At the back of a robot joint's motor, a magnetic ring must turn with the shaft at 3,000 rpm so that a fixed reader can measure its angle. Take the shaft's end as datum, plus being away from the motor. The shaft is 28.97 mm across with two flats 28 mm apart, free over its last 14.9 mm. The ring is 36 × 44 mm and 1.5 mm thick, its seat at +0.5 mm; the reader, with a 34 mm hole, occupies +2.6 to +4.2 mm. The same part carries a 28 mm lip seal, 4 mm wide, that runs on a 22 mm tube through the shaft. A fixed brake with a 36 mm bore ends at −4.5 mm, and another turning disc starts at +4.8 mm, or at +5.8 mm inside a 36 mm circle. Only seal drag loads it. It must come off for service, and 900 a year are wanted.

With only seal drag to carry, the part's work is to hold a ring true and to fit a crowded space. I turn it from 6061-T6, so that the shaft bore, ring seat and seal seat share one axis.

A thin inner rib, 0.8 mm thick, stops on the shaft's end and sets the ring's height, and with it the gap to the reader. The 29 mm bore grips 13.5 mm of shaft. Its neck is 35 mm outside, 0.5 mm clear of the brake's bore all round. The flange is 44 mm across and 4.5 mm thick, 0.5 mm above the brake, and its 35.96 mm pilot centres the ring for bonding.

Beyond the ring a 32 mm collar holds the seal. It passes the reader's hole with 1 mm to spare and ends 1 mm before the next disc. Two M2.5 set screws go through the flange onto the shaft's flats, so the hub can be removed.

The part in OpenSCAD (millimetres):

```openscad
// Large encoder hub. The shaft's end, the brief's datum, is at z = 51.5; +z points away from the motor.

$fn = 96;

shaft_bore = 23;
tail_d = 29;
tube_seal = [22, 28, 4];
motor_back = 33;
brake = [62, 14];

LEAD_IN = 0.5;
BOND = 0.04;
FLAT = 0.5;
BRAKE_PLATE = 1.5;
BRAKE_DISC_T = 2;
ENCODER_RING = [36, 44];
RING_T = 1.5;
HUB_FLANGE_T = 4.5;
SET_SCREW = [2.5, 4];

// sizes that follow from the others
brake_bore = tail_d + 7;
brake_top = motor_back + brake[1];
ring_z = brake_top + 0.5 + HUB_FLANGE_T;  // the seat of the motor's encoder ring
hub_screw_z = ring_z - HUB_FLANGE_T / 2;
shaft_end = ring_z - 0.5;
seal_z = shaft_end + 0.8;

// The point at a given distance from corner a towards b; both are [diameter, z].
function along(a, b, distance) =
    let (share = distance / norm([(b[0] - a[0]) / 2, b[1] - a[1]]))
    [a[0] + (b[0] - a[0]) * share, a[1] + (b[1] - a[1]) * share];

// A profile's points, with each marked corner cut off.
function chamfered(profile) =
    let (n = len(profile))
    [for (k = [0 : n - 1])
        let (p = profile[k])
        each len(p) == 2
            ? [p]
            : [along(p, profile[(k + n - 1) % n], p[2]),
               along(p, profile[(k + 1) % n], p[2])]];

module half_section(profile) {
    polygon([for (p = chamfered(profile)) [p[0] / 2, p[1]]]);
}

seal = tube_seal[1];
foot = motor_back + BRAKE_PLATE + BRAKE_DISC_T + 1.5;
flange = ring_z - HUB_FLANGE_T;
neck = brake_bore - 1;
rib = shaft_bore + 1;
pilot = ENCODER_RING[0] - BOND;
pilot_top = ring_z + RING_T - 0.3;
collar = seal + 4;
top = seal_z + tube_seal[2];

// [diameter, z, chamfer]
encoder_hub_profile = [
    [rib, shaft_end],
    [tail_d, shaft_end],
    [tail_d, foot, LEAD_IN],
    [neck, foot, LEAD_IN],
    [neck, flange],
    [ENCODER_RING[1], flange, 0.3],
    [ENCODER_RING[1], ring_z],
    [pilot, ring_z],
    [pilot, pilot_top, 0.3],
    [collar, pilot_top],
    [collar, top, 0.3],
    [seal, top, LEAD_IN],
    [seal, seal_z],
    [rib, seal_z]
];

// Where the hub's two set screws bear on the shaft; z points outward.
module hub_flats() {
    for (angle = [90, 270])
        rotate([0, 0, angle])
            translate([tail_d / 2 - FLAT, 0, hub_screw_z])
                rotate([0, 90, 0])
                    children();
}

module encoder_hub() {
    difference() {
        rotate_extrude() half_section(encoder_hub_profile);
        hub_flats() cylinder(h = ENCODER_RING[1] / 2, d = SET_SCREW[0]);
    }
}

encoder_hub();
```
